- Carries the tyre of a driven wheel on a drain robot; 400 a year.
- Datum: the wheel's inboard face, on the axle's centre line.
- Axle: 11.97 mm, with a 4 × 4 × 16 mm parallel key centred 13 mm outboard, standing 1.5 mm out of the axle.
- A steel collar, at most 18 mm across flats, bears on the datum face. An M12 nut, 18 mm across flats, clamps from 29.5 mm outboard.
- Tyre: 120 mm outside and 30 mm wide, moulded and bonded on. It wants 10 mm of rubber under the tread and a 1 mm skin on the inboard face. The mould must shut on machined metal.
- Loads: 1.2 N m, and a knock of 500 N on the tread.
- Sewage and grit should fall through the wheel.

Open spokes let dirt through. At 400 a year, casting them costs less than milling them from a thick disc, so the centre is investment cast in A356, then turned and broached.

Ten millimetres of rubber leaves a 100 mm rim, 4 mm thick, with two grooves 1 mm deep that key the tyre. The hub stands 1 mm proud of the rim inboard, so collar and nut clamp metal and not the rubber skin.

Six spokes narrow to 5.8 mm. They fork in their outer third instead of swelling, which supports the rim at twelve places and avoids thick ends that would need their own risers. A 500 N knock down one spoke gives about 3 MPa in compression.

The keyway leaves 0.95 mm of hub wall at its corners. The first spoke lies 9 degrees from it and backs most of that wall. Outboard edges are rounded.

The model, in CadQuery:

```python
"""Large wheel centre."""

import math

import cadquery as cq

LEAD_IN = 0.4
SKIN = 1  # rubber over the inboard face of rim and spokes
CREST = 29.5  # height of the spokes over the inboard face

SEAT_D = 100  # the rim under the tyre
OPENING_D = 92
SPOKES = 6
WAIST = 5.8  # a spoke's least width
WAIST_AT = 17.5  # the radius at which it lies
FLANK_R = 62
CREST_R = 5  # rounds the spoke's outboard edges
HUB_D = 18
BORE_D = 12
HUB_START, HUB_END = 0, CREST  # the hub's two faces, over the tyre's inboard face
FIRST_SPOKE = -9  # degrees from the keyway

RUN_OUT = 0.1  # the rounding would end this far over the crest
SHUT_OFF = 0.8  # the tyre mould shuts on this much of the turned faces round the windows
RIM_BEVEL = 2.5  # lets the tyre's lip thicken outward
RIM_GROOVES, RIM_GROOVE, RIM_GROOVE_DEPTH = (5, 20), 3, 1  # they key the tyre to the rim
HUB_LAND = 0.5  # a hub's face stands this far beyond the windows
FORK_AT, FORK_ANGLE, FORK_R = 33.3, 40, 2.5
WINDOW_R = 0.8  # the windows' corners are rounded for casting
AXLE_D = 12
KEY = 4
KEYWAY = 1.8
ORIGIN, UP = (0, 0, 0), (0, 0, 1)


def turned(points):
    """A solid turned about the Z axis, from (radius, height) corners."""
    return cq.Workplane("XZ").polyline(points).close().revolve(360, (0, 0, 0), (0, 1, 0))


def flare(width, radius):
    """Section of a window's wall at that width, which opens by a radius toward the spoke's crest."""
    top = CREST + RUN_OUT
    return (
        cq.Workplane("XZ")
        .moveTo(0, -1)
        .lineTo(width, -1)
        .lineTo(width, top - radius)
        .tangentArcPoint((width + radius, top), relative=False)
        .lineTo(0, top)
        .close()
    )


def on_radius(edge, diameter):
    points = [edge.positionAt(t) for t in (0, 0.5, 1)]
    return all(abs(math.hypot(p.x, p.y) - diameter / 2) < 1e-3 for p in points)


def upright(edge):
    """Whether the edge runs along the axle, or on up the rounded crest."""
    return abs(edge.endPoint().z - edge.startPoint().z) > 1.5


def window():
    """The room between two spokes, the first of which lies along X."""
    flank = flare(FLANK_R, CREST_R).revolve(360, (0, 0, 0), (0, 1, 0))
    room = (
        cq.Workplane("XY", origin=(0, 0, -1))
        .circle(OPENING_D / 2)
        .circle(HUB_D / 2)
        .extrude(CREST + 1 + RUN_OUT / 2)
        .rotate(ORIGIN, UP, 180 + 180 / SPOKES)
    )
    for side in (1, -1):
        spoke = (side < 0) * 360 / SPOKES
        room = room.intersect(
            flank.rotate(ORIGIN, UP, side * 90)
            .translate((WAIST_AT, side * (WAIST / 2 + FLANK_R), 0))
            .rotate(ORIGIN, UP, spoke)
        )
    return (
        room.edges()
        .filter(lambda e: upright(e) and (on_radius(e, OPENING_D) or on_radius(e, HUB_D)))
        .fillet(WINDOW_R)
    )


def fork():
    """The room between the two branches of a large spoke that lies along X."""
    reach = OPENING_D / 2 - FORK_AT
    wall = flare(reach, FORK_R).extrude(2 * reach, both=True).translate((-reach, 0, 0))
    room = (
        cq.Workplane("XY", origin=(0, 0, -1))
        .circle(OPENING_D / 2)
        .extrude(CREST + 1 + RUN_OUT / 2)
        .rotate(ORIGIN, UP, 180)
    )
    for side in (1, -1):
        room = room.intersect(
            wall.rotate(ORIGIN, UP, side * (90 + FORK_ANGLE / 2)).translate((FORK_AT, 0, 0))
        )
    return room.edges().filter(upright).fillet(WINDOW_R)


def windows():
    return [
        room.rotate(ORIGIN, UP, FIRST_SPOKE + k * 360 / SPOKES).val()
        for room in (window(), fork())
        for k in range(SPOKES)
    ]


def rim_line():
    """Where the tyre lies on the rim, from the inboard face outward."""
    seat, root = SEAT_D / 2, SEAT_D / 2 - RIM_GROOVE_DEPTH
    grooves = [point for z in RIM_GROOVES for point in ((seat, z), (root, z), (root, z + RIM_GROOVE), (seat, z + RIM_GROOVE))]
    return [(seat, SKIN), *grooves, (seat, CREST - RIM_BEVEL), (OPENING_D / 2 + SHUT_OFF, CREST)]


def spoked_disc(outline):
    """Rim, spokes and a solid hub, within that half section."""
    disc = turned(outline).val().cut(*windows()).clean()
    return cq.Workplane(obj=disc)


def bore(diameter, start, end, lead=LEAD_IN):
    """A through bore along Z with a lead-in at each mouth."""
    r = diameter / 2
    return turned([(0, start), (r + lead, start), (r, start + lead), (r, end - lead), (r + lead, end), (0, end)])


hub = HUB_D / 2 + HUB_LAND
keyway = cq.Workplane("XY").box(AXLE_D / 2 + KEYWAY, KEY, HUB_END, centered=(False, True, False))
centre = (
    spoked_disc([(0, HUB_START), (hub, HUB_START), (hub, SKIN), *rim_line(), (0, CREST)])
    .cut(bore(BORE_D, HUB_START, HUB_END))
    .cut(keyway)
)

result = centre
```
